- Keeps dirt and splashes out of a car charging connector while it is stored. Pulled off and pushed on by hand, several times a day.
- Connector nose, measured from its tip: 36 mm long to a wider shoulder. Round, 62.2 mm at the tip and 63 at the root, with one flat 24.1 to 24.5 mm from the axis. The tip has a 1.5 mm chamfer.
- Four windows, 7 x 10 mm, pierce the nose's wall between 9 and 19 mm from the tip.
- A limp 4.5 mm TPE cord, welded on end to end, keeps the cap on the product. Tug: 30 N.
- It must hold by itself without any catch on the nose.
- -25 to +50 °C, sun and rain. 20,000 a year.

With no catch to hook on, the cap holds by stretch, so it is moulded in TPE.

- **Grip:** behind a short, wider lead-in the bore is 63.7 mm across and tapers by 2 degrees a side. It slides on freely for about 23 mm and then tightens. Fully home, it is about 0.7 mm smaller than the nose just behind the chamfer, a stretch of little over 1%.
- **Air:** the mouth end stays loose and reaches the nose's windows, so trapped air escapes instead of pushing the cap off.
- **Depth:** 34 mm, which leaves 2 mm to the shoulder.
- **Handling:** a 2.5 mm thick rim stiffens the mouth and carries a pull tab 22 mm wide.
- **Cord:** opposite the tab, a flared web ends in a round stub with a 4.5 mm face for the weld. Its smallest section, 11 mm2, sees 2.7 MPa at 30 N.

The mould parts through the stub, so two plates are enough.

The part in OpenSCAD (millimetres):

```openscad
// Cap. Its mouth lies at z = 0 and faces up; the nose's tip comes home at z = -34.

$fn = 180;

DRAFT = 1;
CAP_D = 63;
CAP_FLAT = 24.5;
CAP_DEPTH = 34;
CAP_WALL = 2;
CAP_RIM = 3.5;
STRAP_T = 2.5;
ROOT_L = 10;
TETHER_D = 4.5;

rim = CAP_D / 2 + CAP_RIM;
eps = 0.01;

// The Type 2 outline: a circle with one flat.
module dee(d, flat, corner = 8) {
    offset(r = corner) offset(delta = -corner)
        intersection() {
            circle(d = d);
            translate([-d, flat - 2 * d]) square(2 * d);
        }
}

// A thin slice of the outline, drawn in by inset on all sides.
module slice(d, flat, corner, inset = 0) {
    linear_extrude(eps)
        dee(d - 2 * inset, flat - inset, corner - inset);
}

// A pocket down from z = 0 that has the outline at its root and narrows toward its tip.
module pocket(d, flat, corner, depth, draft = DRAFT) {
    hull() {
        slice(d, flat, corner);
        translate([0, 0, -depth])
            slice(d, flat, corner, depth * tan(draft));
    }
}

// The drafted cup, solid, with a fillet around its closed end.
module cup(d, flat, corner, depth, fillet_r, draft = DRAFT, steps = 16) {
    centre_z = depth - fillet_r;
    centre_inset = centre_z * tan(draft) + fillet_r / cos(draft);
    hull() {
        translate([0, 0, -eps]) slice(d, flat, corner);
        for (i = [0 : steps]) {
            a = draft + (90 - draft) * i / steps;
            translate([0, 0, -centre_z - fillet_r * sin(a)])
                slice(d, flat, corner, centre_inset - fillet_r * cos(a));
        }
    }
}

// A flared web from a rim of that radius, ending in the stub that the tether is welded to.
module tether_root(edge) {
    web_l = 14;
    root_w = 22;
    tip_w = root_w - 2 * web_l / tan(60);
    translate([edge, 0, -STRAP_T])
        linear_extrude(STRAP_T)
            polygon([
                [-web_l / 2, -root_w / 2],
                [web_l / 2, -tip_w / 2],
                [web_l / 2, tip_w / 2],
                [-web_l / 2, root_w / 2]
            ]);
    translate([edge, 0, -STRAP_T / 2])
        rotate([0, 90, 0])
            cylinder(h = ROOT_L, r1 = 1, r2 = TETHER_D / 2);
}

module cap() {
    difference() {
        union() {
            cup(CAP_D + 2 * CAP_WALL, CAP_FLAT + CAP_WALL, 10, CAP_DEPTH + CAP_WALL, 3);
            // rim and pull tab
            translate([0, 0, -STRAP_T])
                linear_extrude(STRAP_T) {
                    dee(2 * rim, CAP_FLAT + CAP_RIM, 11.5);
                    translate([-rim, 0])
                        offset(r = 4) square([9 - 2 * 4, 22 - 2 * 4], center = true);
                }
            tether_root(rim);
        }
        pocket(CAP_D + 0.8, CAP_FLAT + 0.4, 8.4, CAP_DEPTH, 2);  // grips the nose's tip by 0.7; air leaves by the lock windows
        pocket(CAP_D + 2, CAP_FLAT + 1, 9, 1.5);
    }
}

cap();
```
